- Turns a robot's forearm square to its elbow axis and lets four 1 mm wires through.
- Datum: the point where both axes cross. The elbow axis is −z, the forearm +x.
- Elbow side, face at z = −47: a spigot of 65.96 mm enters 8.5 mm. It has eight radial M3 threads from 22.5° every 45°, and a pin at 0°, counted from +x.
- Forearm side, face at x = 53: a spigot of 53.96 mm enters 8.3 mm. It has six threads from 30° every 60°, and a pin at 0°, counted from +z.
- Both: threads 4.25 mm inside the face; pin 3 mm thick, 3 mm inside the face, standing out 2.7 mm.
- Rubber bands 8.3 mm wide cover the screws; free bores 71.8 and 59.8 mm.
- Neighbours are 75 and 62.4 mm in diameter; the skin should run on smoothly.
- Peak moment 28 N m about the elbow axis, and 56 N m square to it from the robot's base joint, when the upper arm is upright and the forearm level. Splash-proof. 2,000 a year.

A hollow, curved piece with a diameter that shrinks round the bend is slow to mill, and 2,000 a year pay for a die. I cast it in A380.

The outside sweeps through a quarter turn from 74.4 to 62.4 mm. Straight ends of 9 and 14 mm leave room for both ports. The inside can't follow that curve, since a curved core won't draw. Two straight conical cores with 1° of draft meet in the corner instead and pull out through the ports. Where they would cut too near the skin they are trimmed, so at least 3.5 mm of wall stays in the body.

The ports carry 0.5 mm of stock on their faces and are then milled: bores of 66 and 54 mm, necks of 72.6 and 60.6 mm for the bands, countersunk holes and a slot for each pin. At the small neck both moments together, √(28² + 56²) = 63 N m, give 63,000 / 8,070 = 7.8 MPa before the holes, so casting and stiffness set the wall. Powder coat finishes the skin. Both ports are masked, face, bore, neck and slot, since the forearm's collar seats on the face: a coat of 0.06 mm would take 0.12 mm off a bore, and the spigots have only 0.04 mm of play.

The model, in FreeCAD:

```python
"""Elbow bend."""

import math
import FreeCAD as App
import Part
from FreeCAD import Vector

UPPER_OFFSET = 120
FORE_OFFSET = 27
LEAD = 0.4
CLEAR = {2.5: 2.9, 3: 3.4, 4: 4.5, 5: 5.5, 6: 6.6, 8: 9}
SINK = {3: 7.2, 4: 9.4}  # countersinks for ISO 10642
NECK_L = 8.5
NECK_STEP = 1.2
SEAM = 1
PORT_LESS, PORT_LEDGE = 0.6, 0.8  # a port is this much slimmer than its housing; the elbow's spigot stops on the ledge, the forearm's collar on the port's face
PORT_SLOT = (3.05, 5)
CAST_STOCK = 0.5


class Size:
    """One of the joint sizes."""

    def __init__(s, d, port_z, screws):
        s.d = d  # housing
        s.port_z = port_z  # seam to the port's axis
        s.screws = screws  # in a port
        s.r, s.port_d, s.neck_d, s.spigot_d = s.d / 2, s.d - PORT_LESS, s.d - 2 * NECK_STEP, s.d - 9


MEDIUM = Size(d=75, port_z=45, screws=8)
SMALL = Size(d=63, port_z=42, screws=6)
BEND_A, BEND_B, BEND_WALL, BEND_STRAIGHT = UPPER_OFFSET - MEDIUM.port_z - SEAM - FORE_OFFSET, 53, 3.5, (9, 14)  # corner to the faces toward elbow and forearm


def countersink(d, depth):
    return turned([(0, 0.2), (SINK[d] / 2 + 0.2, 0.2), (CLEAR[d] / 2, (CLEAR[d] - SINK[d]) / 2), (CLEAR[d] / 2, -depth), (0, -depth)])


def facing(at, way, x):
    """A place whose z points that way."""
    return App.Placement(at, App.Rotation(x, way.cross(x), way, "ZXY"))


def polar(r, angle, z=0):
    return Vector(r * math.cos(math.radians(angle)), r * math.sin(math.radians(angle)), z)


def radial(s, r, z=-NECK_L / 2):
    """Places of a port's ring of screws, facing outward."""
    return [facing(polar(r, (k + 0.5) * 360 / s.screws, z), polar(1, (k + 0.5) * 360 / s.screws), Vector(0, 0, 1)) for k in range(s.screws)]


def port_slot(s):
    """Through the neck, from the port's face."""
    inner, outer = s.spigot_d / 2 - 3, s.neck_d / 2 + 3
    return Part.makeBox(outer - inner, PORT_SLOT[0], PORT_SLOT[1], Vector(inner, -PORT_SLOT[0] / 2, -PORT_SLOT[1]))


def port_bore(s):
    """What is turned out of a port, whose face is z = 0."""
    return [(0, 1), (s.spigot_d / 2 + LEAD, 1), (s.spigot_d / 2 + LEAD, 0), (s.spigot_d / 2, -LEAD), (s.spigot_d / 2, -NECK_L), (0, -NECK_L)]


def cut_port(shape, s, at):
    """Face, bore, neck, slot and screw holes of a cast port."""
    neck = [(0, 0), (s.neck_d / 2, 0), (s.neck_d / 2, -NECK_L), (s.r + 0.5, -NECK_L), (s.r + 0.5, 2), (0, 2)]
    tools = [turned(port_bore(s)), turned(neck), port_slot(s)]
    tools += [countersink(3, 5).transformed(p.toMatrix()) for p in radial(s, s.neck_d / 2)]
    for tool in tools:
        shape = shape.cut(tool.transformed(at.toMatrix()))
    return shape


def turned(outline):
    """(radius, z) points, revolved about z."""
    points = [Vector(r, 0, z) for r, z in outline]
    face = Part.Face(Part.makePolygon(points + points[:1]))
    return face.revolve(Vector(0, 0, 0), Vector(0, 0, 1), 360)


BEND_PORTS = [
    (MEDIUM, facing(Vector(0, 0, -BEND_A), Vector(0, 0, -1), Vector(1, 0, 0))),
    (SMALL, facing(Vector(BEND_B, 0, 0), Vector(1, 0, 0), Vector(0, 0, 1))),
]


def bend_body(less, past):
    """The elbow bend from port to port, this much inside its skin, with straight ends that reach past the ports' faces."""
    a, b, sections = BEND_A - BEND_STRAIGHT[0], BEND_B - BEND_STRAIGHT[1], []
    for k in range(9):
        turn, ease = math.radians(90 * k / 8), (1 - math.cos(math.pi * k / 8)) / 2
        plane = facing(Vector(b - b * math.cos(turn), 0, a * math.sin(turn) - a), Vector(math.sin(turn), 0, math.cos(turn)), Vector(0, 1, 0))
        circle = Part.makeCircle((MEDIUM.port_d + (SMALL.port_d - MEDIUM.port_d) * ease) / 2 - less)
        sections.append(Part.Wire(circle.transformed(plane.toMatrix())))
    body = Part.makeLoft(sections, True, False, False, 8)
    ends = sorted((f for f in body.Faces if isinstance(f.Surface, Part.Plane)), key=lambda f: f.CenterOfMass.z)
    ways = (Vector(0, 0, -1), Vector(1, 0, 0))
    straights = [end.extrude(way * (straight + past)) for end, way, straight in zip(ends, ways, BEND_STRAIGHT)]
    return body.multiFuse(straights).removeSplitter()


def bend_cones():
    """Two straight cores that meet inside the bend."""
    cones = []
    for (s, at), depth in zip(BEND_PORTS, (BEND_A + SMALL.r, BEND_B + 10)):
        r = s.spigot_d / 2 - PORT_LEDGE + 0.25
        cone = turned([(0, 1), (r, 1), (r - depth * math.tan(math.radians(1)), -depth), (0, -depth)])
        cones.append(cone.transformed(at.toMatrix()))
    return cones


def bend_room():
    return bend_body(BEND_WALL, 3)


def bend_casting():
    elbow_core, forearm_core = bend_cones()
    hollow = elbow_core.fuse(forearm_core).removeSplitter().common(bend_room())
    return bend_body(0, CAST_STOCK).cut(hollow)


bend = bend_casting()
for s, at in BEND_PORTS:
    bend = cut_port(bend, s, at)

result = bend.removeSplitter()
Part.show(result)
```
